Two of these parts form the sides of a drawbar that picks up a pallet truck by its 25 mm axle. All distances run back from the drawbar's own hinge, a 16 mm pin. The axle rests at 380 mm, level with the hinge, and a latch that takes the pull turns on a 16 mm pin at 270 mm. A 10 mm lock pin through the latch's tail, 60 mm ahead of that pivot, must hold it shut or lifted by 15°. Ahead of the hinge the part lies between two horizontal hitch plates 49 mm apart, from 22 to 88 mm; they should limit the float to ±15 mm at the axle. The block that carries the hinge has 1 mm of play between these plates, so the hinge can ride 0.5 mm up or down. A web plate joins the pair 30 mm below the hinge, from 105 mm back. The drawbar hangs on its lower stop when empty and must still find the axle. Pull is 850 N for the pair; 300 parts a year.

Finding the axle decides the rear end. The slot is 25.4 mm high at the seat and flares over its last 34 mm, up to 32 mm above the centre line. When the drawbar hangs, the mouth drops by 17 mm, and the upper lip passes 2.6 mm over the axle. The slope then lifts the drawbar as it is pushed on.

The front end is the float stop. A tail reaches 65 mm ahead of the hinge and is 45.3 mm high, so that its rounded corners meet the hitch plates after 2.2°. The hanging drawbar also presses the hinge 0.5 mm down, and with this play counted in the float is 15 mm at the axle. A tail of 44.1 mm would do only if the hinge stayed midway between the plates. With the play it would stop after 2.7°. That is 18.6 mm at the axle, and the upper lip would then hang 1.4 mm below the axle's top and catch it only with the very end of its slope.

Behind the hinge both edges fall by 2 mm over 65 mm. When the drawbar swings 60° to a side, up to 44 mm of the part behind the hinge also comes between the hitch plates. At the tail's full height, the lower edge of the hanging drawbar would lie 0.3 mm too deep there and strike the lower plate; with the fall it clears it by 1 mm.

Besides the two pin holes there are two of 11 mm for the lock pin, one for each latch position, with 4.7 mm of steel between them. The lower edge drops to the web and is welded to it.

The plate is 8 mm S235, cut by laser. The pin holes are reamed through both plates after welding, so that they line up.

The part in CadQuery (millimetres):

```python
"""Yoke cheek, a side of the drawbar. Its flared slot finds the pallet truck's axle, which lifts the hanging yoke; its tail meets the hitch plates at each end of the float.
The origin lies 45 mm ahead of the drawbar's hinge, at the same height; y runs back and z up."""

import math
import cadquery as cq


def sin(degrees):
    return math.sin(math.radians(degrees))


def cos(degrees):
    return math.cos(math.radians(degrees))


SLIP = 0.2  # a laser-cut hole or slot over what is welded or located in it
FLANGED_20 = (20, 23, 10, 30, 1.5)  # ISO 3547 flanged bush: bore, outside, length under the flange, flange, its thickness
PLATE_T = 8
HITCH_Y = 785
HITCH_FLOAT = 15
KNUCKLE = 45
FLOAT_Y = 45
EAR_GAP = KNUCKLE + 2 * FLANGED_20[4] + 1
HINGE_PLAY = (EAR_GAP - KNUCKLE - 2 * FLANGED_20[4]) / 2  # the hanging yoke presses its hinge this far below the middle of the hitch plates
YOKE_TOP = 17
YOKE_LOW = -30
YOKE_TAIL = 65
TAIL_R = 3
EDGE_FALL = 2  # behind the hinge, so that the edges clear the hitch plates when the yoke swings to a side
MOUTH_Y, MOUTH_Z, LIP = (14, 48), 32, 5  # the slot's flare, behind the axle's seat; with the yoke hanging, its upper lip still clears the axle
WEB_Y = 150
LATCH_L = 110
LOCK_D = 10
LOCK_ARM = 60
LATCH_OPEN = 15
LOCK_HOLE = LOCK_D + 1
JACK_Y = 1210
YOKE_L = JACK_Y - HITCH_Y
FLOAT_RANGE = math.degrees(math.asin((HITCH_FLOAT - HINGE_PLAY) / (YOKE_L - FLOAT_Y)))  # the hinge's play gives the rest of the float
JACK_AXLE_D = 25
PIN_D = 16

slot, pivot, (throat, end) = JACK_AXLE_D / 2 + SLIP, YOKE_L - LATCH_L, (YOKE_L + y for y in MOUTH_Y)
tail = TAIL_R + (EAR_GAP / 2 + HINGE_PLAY - TAIL_R - (YOKE_TAIL - TAIL_R) * sin(FLOAT_RANGE)) / cos(FLOAT_RANGE)

cheek = (
    cq.Workplane("YZ")
    .moveTo(FLOAT_Y - YOKE_TAIL, tail)
    .lineTo(FLOAT_Y, tail)
    .lineTo(WEB_Y - 40, tail - EDGE_FALL)
    .lineTo(WEB_Y, YOKE_TOP)
    .lineTo(YOKE_L - 40, YOKE_TOP)
    .lineTo(end, MOUTH_Z + LIP)
    .lineTo(end, MOUTH_Z)
    .lineTo(throat, slot)
    .lineTo(YOKE_L, slot)
    .threePointArc((YOKE_L - slot, 0), (YOKE_L, -slot))
    .lineTo(throat, -slot)
    .lineTo(end, YOKE_LOW + 3)
    .lineTo(end, YOKE_LOW)
    .lineTo(WEB_Y, YOKE_LOW)
    .lineTo(WEB_Y - 40, EDGE_FALL - tail)
    .lineTo(FLOAT_Y, -tail)
    .lineTo(FLOAT_Y - YOKE_TAIL, -tail)
    .close()
    .extrude(PLATE_T / 2, both=True)
)

# tail, lip, throat and the bend of the upper edge
cheek = (
    cheek.edges("|X and <Y").fillet(TAIL_R)
    .edges(cq.selectors.BoxSelector((-1, end - 1, MOUTH_Z - 1), (1, end + 1, MOUTH_Z + LIP + 1))).fillet(2)
    .edges(cq.selectors.BoxSelector((-1, throat - 1, -slot - 1), (1, throat + 1, slot + 1))).fillet(20)
    .edges(cq.selectors.BoxSelector((-1, YOKE_L - 41, YOKE_TOP - 1), (1, YOKE_L - 39, YOKE_TOP + 1))).fillet(20)
)

result = (
    cheek.faces(">X").workplane(origin=(0, 0, 0))
    .pushPoints([(FLOAT_Y, 0), (pivot, 0)])
    .hole(PIN_D)
    .pushPoints([(pivot - LOCK_ARM * cos(a), -LOCK_ARM * sin(a)) for a in (0, LATCH_OPEN)])
    .hole(LOCK_HOLE)
)
```
